- The lid of a parts washer is propped by a folding stay. This part holds the stay's lower pivot on the inside of the tank's end wall, which is flat 1.2 mm steel.
- Datum: the wall's inner face, at the tank's mid-width and inside floor. The pivot is 135 mm towards the back and 218.8 mm up. Cleaner stands 168 mm deep.
- The stay's arm is 3 mm thick, and its near face runs 24.2 mm from the wall. A spring behind the arm reaches back 16.3 mm from that face. A 1.6 mm washer lies between arm and post.
- The pivot is a 6 mm pin, 12.7 mm long overall, with a 10 mm head. It goes in from the wall side, and head and clip are 8.2 mm apart.
- Pulling on the propped lid pushes the arm down with 480 N, nearly vertically.
- Quantity: 4,000 a year.

The pivot has to stand off a thin wall, with space behind it for a pin. A hat section does this in one folded piece. I use 3 mm DC01, laser cut, bent and tumbled, then spot welded to the wall and powder coated with the tank.

It is 22 mm high. That leaves 2.2 mm to the arm, enough for the washer and the paint, and the spring behind the arm clears the wall by about 8 mm. The hat's ends are open and 19 mm deep inside, so the 12.7 mm pin can be slipped in and pushed out through the crown.

The push acts 25.7 mm from the wall and gives 12.3 Nm (480 N x 25.7 mm). Two 20 mm flanges, 60 mm long, spread this over the thin sheet. Mean pressure in the pin hole is 27 MPa (480 N / (6 x 3 mm)). The hole is 6.4 mm, which leaves play after coating. The post's lower end stays about 6 mm above the liquid.

CAD program (FreeCAD, mm):

```python
"""Stay post. It lies on its crown, not at the brief's datum: z = 0 is the crown's outer face, z = 22 the tank's wall.
In the tank y points up; the pivot is at x = 0, y = 15."""

import math

import FreeCAD as App
import Part
from FreeCAD import Vector

STAY_T = 3
POST_W, POST_H, POST_FLANGE, POST_L, POST_EYE = 40, 22, 20, 60, 15
PIN_HOLE = 6.4


def fold(points, t, length, r=None):
    """A length of bent sheet of gauge t and inside radius r. The metal lies left of the line through the points."""
    face = [Vector(x, -length / 2, z) for x, z in points]
    along = [(b - a).normalize() for a, b in zip(face, face[1:])]
    n = [Vector(-d.z, 0, d.x) for d in along]
    back = [p + (a + b) * (t / (1 + a.dot(b))) for p, a, b in zip(face, n[:1] + n, n + n[-1:])]

    face_radii, back_radii = [0], [0]
    for a, b in zip(n, n[1:]):
        left_turn = a.cross(b).y < 0
        face_radii.append((r or t) + (t if left_turn else 0))
        back_radii.append((r or t) + (0 if left_turn else t))
    face_radii.append(0)
    back_radii.append(0)

    outline = face + back[::-1]
    radii = face_radii + back_radii[::-1]
    edges = []
    last = outline[0]
    for before, corner, after, radius in zip(outline, outline[1:], outline[2:] + outline[:1], radii[1:]):
        if radius:
            u = (before - corner).normalize()
            v = (after - corner).normalize()
            half = u.getAngle(v) / 2
            start = corner + u * (radius / math.tan(half))
            end = corner + v * (radius / math.tan(half))
            middle = corner + (u + v).normalize() * (radius / math.sin(half) - radius)
            edges.append(Part.LineSegment(last, start).toShape())
            edges.append(Part.Arc(start, middle, end).toShape())
            last = end
        else:
            edges.append(Part.LineSegment(last, corner).toShape())
            last = corner
    edges.append(Part.LineSegment(last, outline[0]).toShape())

    return Part.Face(Part.Wire(edges)).extrude(Vector(0, length, 0))


def hat(width, height, flange, length, t):
    """A hat section that lies on its crown."""
    a, z = width / 2, height - t
    return fold([(-a - flange, z), (-a, z), (-a, 0), (a, 0), (a, z), (a + flange, z)], t, length)


part = hat(POST_W, POST_H, POST_FLANGE, POST_L, STAY_T)
hole = Part.makeCylinder(PIN_HOLE / 2, POST_H + 2, Vector(0, POST_EYE, -1))

result = part.cut(hole)
Part.show(result)
```
